One end of a 16 mm guide shaft, tapped M8, is held by this piece on the face of a 30 mm slotted profile bar that takes M6 screws. The shaft runs square to that face, with its axis 34 mm above the bar's top and so 49 mm above the slot's middle. If the carriage on the shaft overruns, it presses on a rubber ring, 28 mm outside, round the shaft's end with up to 280 N, toward the bar's side. Six are needed a year, for outdoor use.

The shaft ends square to the bar's face, so a flat plate between the two is enough, and nothing has to be bent or bored. An M8 screw goes through a 9 mm hole into the shaft's end, and the clearance lets the shaft find its own line before the screw is tightened.

The overrun bends the plate over the bar's top edge: 280 × 34 = 9.5 N m. There it is 44 mm wide and 4.76 mm thick, 166 mm³, which makes 57 MPa against 193 for 5052-H32.

Two 6.6 mm holes 26 mm apart sit over the slot and keep the plate from turning. The foot ends 2 mm short of the bar's lower edge. Above the bar the sides taper to 33 mm at the shaft's axis, and the top edge lies 14 mm above it, still broad enough for the 28 mm rubber ring to bear on. It is laser-cut and used bare.

CAD program (CadQuery, mm):

```python
"""Shaft holder. Stands on the bar's face at z = 0, with y up; the shaft's axis is the z axis, and its end rests on the plate at z = THICK."""

import cadquery as cq

THICK = 4.76
CLEAR = {3: 3.4, 4: 4.5, 5: 5.5, 6: 6.6, 8: 9}
BAR = 30
HALF = BAR / 2
AXIS_W = 34
SIDES = (-1, 1)

FOOT_BLOCK_SCREWS = [(side * 13, -AXIS_W - HALF) for side in SIDES]

corners = [(-22, -AXIS_W - BAR + 2), (22, -AXIS_W - BAR + 2), (22, -AXIS_W), (14, 14), (-14, 14), (-22, -AXIS_W)]
holder = (
    cq.Workplane("XY")
    .polyline(corners)
    .close()
    .extrude(THICK)
    .edges("|Z").edges("<Y").fillet(3)
    .edges("|Z").edges(">Y").fillet(12)
    .pushPoints([(0, 0)])
    .circle(CLEAR[8] / 2)
    .cutThruAll()
    .pushPoints(FOOT_BLOCK_SCREWS)
    .circle(CLEAR[6] / 2)
    .cutThruAll()
)

result = holder
```
